The fixed half of a burette's stopcock: a tapered key turns in it to open, throttle and shut the flow.

- Datum: the crossing of the key's axis and the flow's axis.
- Key: ground glass, taper 1:10, 16.9 mm at the datum, cross bore 1.5 mm. It is drawn in with 10 N and may sink slightly as it beds in.
- A flat washer, 20 mm across, bears on the narrow end, 19 mm from the datum.
- Inlet: arm of 11 mm outside, 5 mm bore, fused on 28 mm above.
- Outlet: a jet, 8 mm outside and 3 mm bore, whose tip is 98 mm below; the seam's place is free.
- No leak when shut. Silver nitrate and iodine, shielded from light.
- 2,000 a year, fused into the burette before the key is fitted.

Heat is the enemy of a ground seat, and two seams must be fused close to this one. The outlet side tube is therefore 45 mm long, which takes the jet's seam well away. The inlet's seam is fixed at 28 mm.

The seat runs from 15.0 to 18.8 mm over 38 mm and is open at both ends, so a lap can pass right through. It is ground after annealing and lapped with its own key after the burette's last heat, until the bores line up.

Both ports are 3 mm against the key's 1.5 mm. The key can sink by 0.75 mm before its bore is covered.

Amber glass, tooled from heavy tube, keeps about 3 mm of wall round the taper. A bead at each end thickens the open rims; the narrow one is 24 mm across and supports the washer out to its edge.

CAD program (CadQuery, mm):

```python
"""Barrel, from the datum: z runs along the key toward its wide end, x up the inlet."""

import cadquery as cq


def plain(d, end, start=0):
    """The outline of a cylinder. Outlines are rows of (r, z), or (r, z, corner radius)."""
    return [(d / 2, start), (d / 2, end)]


TAPER = 1 / 20  # 1:10 on the diameter
ARM_D = 11
ARM_WALL = 3
BARREL_HALF = 19
SMALL_RIM_R = 12
LARGE_RIM_R = 14.5
INLET_R = 4.75
INLET_L = 28
JET_D = 8
OUTLET_L = 45  # a long side tube keeps the jet's seam away from the ground seat
KEY_R = 8.45
PORT_D = 3
UP_ARM, DOWN_JET = 90, -90  # turns about y
BARREL = [(0, -BARREL_HALF), (SMALL_RIM_R, -BARREL_HALF, 1.5), (SMALL_RIM_R, -14.5, 2), (10.8, -13, 2), (12.2, 11, 2),
          (LARGE_RIM_R, 13, 2.5), (LARGE_RIM_R, BARREL_HALF, 2.5), (0, BARREL_HALF)]
BARREL_ROOM = [(KEY_R + z * TAPER, z) for z in (-BARREL_HALF - 1, BARREL_HALF + 1)]
INLET = [(INLET_R, 0), (INLET_R, 20, 8), (ARM_D / 2, INLET_L - 2, 8), (ARM_D / 2, INLET_L)]
INLET_ROOM = [(PORT_D / 2, 0), (PORT_D / 2, 13, 8), (ARM_D / 2 - ARM_WALL, INLET_L - 2, 4), (ARM_D / 2 - ARM_WALL, INLET_L + 1)]
BARREL_ARMS = [(UP_ARM, INLET, INLET_ROOM), (DOWN_JET, plain(JET_D, OUTLET_L), plain(PORT_D, OUTLET_L + 1))]


def turned(rows):
    """An outline, closed to the axis and revolved about z."""
    rows = [(0, rows[0][1])] * (rows[0][0] > 0) + rows + [(0, rows[-1][1])] * (rows[-1][0] > 0)
    points = [row[:2] for row in rows]
    half = cq.Sketch().polygon(points + points[:1])
    for r, z, radius in (row for row in rows if len(row) == 3):
        half = half.vertices(cq.selectors.NearestToPointSelector((r, z, 0))).fillet(radius).reset()
    return cq.Workplane("XZ").placeSketch(half).revolve(360, (0, 0, 0), (0, 1, 0))


body = turned(BARREL)
for angle, outline, _ in BARREL_ARMS:
    body = body.union(turned(outline).rotate((0, 0, 0), (0, 1, 0), angle))

body = body.cut(turned(BARREL_ROOM))
for angle, _, bore in BARREL_ARMS:
    body = body.cut(turned(bore).rotate((0, 0, 0), (0, 1, 0), angle))

result = body
```
